This sliding bar carries a customer's stop finger on a parts feeder. It moves 12.55 mm. All positions are in mm from its tip, with the bar fully out.

- Finger: socket made to slide over a 7.87 square, 19.1 long; 6-32 screws at 4.8 and 14.3, from either direction; one 6-32 screw in the tip, 7.9 deep.
- Guide: 9.35 square opening, from 35.1 to 57.5.
- Locking pin: crosses beside the bar from 57.9 to 62.9 and stands 1.0 into its path when it locks. Its ramps are at 30° to the bar. It must block the bar, yet be pushed aside when free.
- Drive: a piston rod with a 10-32 stud 10 long, relieved to 3.8 over the last 3.0 before a 6.0 shoulder. It is tightened with 3 N·m.
- With the bar out, nothing of it may pass 61.
- Loads: 56 N sideways at the tip; 81 N of pull against the pin; 2,000 N outward and 3,000 N inward at the tip, the proof loads for the knocks at the ends of the outward and inward strokes.
- 2,000 a year.

Side load sets the wear, not the strength: at the rear cross holes, the weakest section, 56 N × 14.3 mm / 41 mm³ gives 20 MPa. The knocks add 2,000 N / 19 mm² = 105 MPa of tension or 3,000 N / 19 mm² = 158 MPa of compression there. The larger sum, 178 MPa, is well below the yield of 42CrMo4 even when soft. I choose 42CrMo4, milled, drilled and tapped while soft. The shank is then hardened and ground, and the whole bar nickel plated.

The 9.2 mm shank leaves 0.15 mm of play in the guide before plating. The finger's seat steps down to 7.87 mm on all four sides, so the finger has a shoulder whichever way it is fitted.

The rear end has 30° ramps, 1.2 mm deep, to meet the pin face to face. They begin 57.7 mm from the tip, 0.2 mm before the pin, which makes the bar 59.8 mm long. All four sides have them, so the bar can go in any way round.

They leave a rear face 6.8 mm square, enough for the 6.0 mm shoulder. The stud's hole is counterbored to 4.9 mm over 3.0 mm, round the relief, and threaded to 11.3 mm.

The model, in OpenSCAD:

```openscad
// Square rod. Along X, tip at the origin.
//
// PIN_X and BAR_END are measured from the front face of the feeder's body, which lies ROD_OUT behind the tip when the bar is out.

$fn = 96;
eps = 0.01;

EDGE = 0.2;  // break on outside edges and hole mouths
LEAD = 0.3;  // lead-in on pockets, spigots and shaft ends
UNC_6_32 = [3.505, 0.794, 2.7];  // diameter, pitch, core
UNF_10_32 = [4.826, 0.794, 4.05];
TAP_ROOM = 1.3;  // drilled depth under a blind thread
POINT = 140;  // drill point
ROD_OUT = 34.9;
SHANK = 9.2;
SEAT = 7.87;
SEAT_L = 19.1;
CROSS_FIRST = 4.8;
CROSS_PITCH = 9.5;
TIP_THREAD = 7.9;
CAM = 1.2;  // depth of the ramps on the rear shoulder, which shift the pin
CAM_ANGLE = 30;  // their angle to the rod
CAM_SLOPE = tan(CAM_ANGLE);
WAIST_L = 3.0;
STUD_CLEAR = 4.9;  // counterbore round the waist
STUD_MOUTH = 0.1;  // its edge break
STUD_THREAD = 11.3;  // the thread's depth
PIN_X = 25.5;
PIN_W = 5.0;
SLIP = 0.2;  // free travel of the locked rod before it meets the pin; with all play taken up it slips 0.45
BAR_END = PIN_X - PIN_W / 2 - SLIP + CAM / CAM_SLOPE;
BAR_L = ROD_OUT + BAR_END;
CROSS_HOLES = [CROSS_FIRST, CROSS_FIRST + CROSS_PITCH];

function point_length(d) = d / 2 / tan(POINT / 2);

// A square bar along X from (x, half width) corners.
module squared(outline) {
    intersection_for(turn = [0, 90])
        rotate([turn, 0, 0])
            linear_extrude(SHANK + 2, center = true)
                polygon([
                    for (p = outline) p,
                    for (i = [len(outline) - 1 : -1 : 0]) [outline[i][0], -outline[i][1]]
                ]);
}

// The room of a blind hole with a flat floor and a chamfered mouth, down from z = 0.
module bored(d, depth, mouth) {
    rotate_extrude()
        polygon([
            [0, eps], [0, -depth], [d / 2, -depth], [d / 2, -mouth],
            [d / 2 + mouth, 0], [d / 2 + mouth, eps]
        ]);
}

// The room of a blind tapped hole, down from z = 0.
module tapped(thread, depth, mouth = EDGE) {
    d = thread[0];
    core = thread[2];
    floor_z = -depth - TAP_ROOM;
    rotate_extrude()
        polygon([
            [0, eps], [0, floor_z - point_length(core)], [core / 2, floor_z],
            [core / 2, -depth], [d / 2, -depth], [d / 2, -mouth],
            [d / 2 + mouth, 0], [d / 2 + mouth, eps]
        ]);
}

// The room of a through hole with both mouths chamfered, down from z = 0.
module through(d, length) {
    rotate_extrude()
        polygon([
            [0, eps], [0, -length - eps], [d / 2 + EDGE, -length - eps],
            [d / 2 + EDGE, -length], [d / 2, EDGE - length], [d / 2, -EDGE],
            [d / 2 + EDGE, 0], [d / 2 + EDGE, eps]
        ]);
}

difference() {
    union() {
        // Shank with the ramps of the interlock on all four sides, so that it goes in any way round
        intersection() {
            squared([
                [SEAT_L, SHANK / 2 - LEAD],
                [SEAT_L + LEAD, SHANK / 2],
                [BAR_L - CAM / CAM_SLOPE, SHANK / 2],
                [BAR_L, SHANK / 2 - CAM]
            ]);
            rotate([90, 0, 90])
                linear_extrude(BAR_L + eps)
                    hull() {
                        square([SHANK, SHANK - 2 * EDGE], center = true);
                        square([SHANK - 2 * EDGE, SHANK], center = true);
                    }
        }
        // Tool seat, shouldered on all four sides
        squared([
            [0, SEAT / 2 - EDGE],
            [EDGE, SEAT / 2],
            [SEAT_L + eps, SEAT / 2]
        ]);
    }
    // 6-32 holes for the finger: through both ways, and in the tip
    for (x = CROSS_HOLES, turn = [0, 90])
        rotate([turn, 0, 0])
            translate([x, 0, SEAT / 2])
                through(UNC_6_32[0], SEAT);
    rotate([0, -90, 0])
        tapped(UNC_6_32, TIP_THREAD);
    // 10-32 hole for the piston rod, counterbored round the waist of its stud
    translate([BAR_L, 0, 0])
        rotate([90, 0, 90]) {
            tapped(UNF_10_32, STUD_THREAD, STUD_MOUTH);
            bored(STUD_CLEAR, WAIST_L, STUD_MOUTH);
        }
}
```
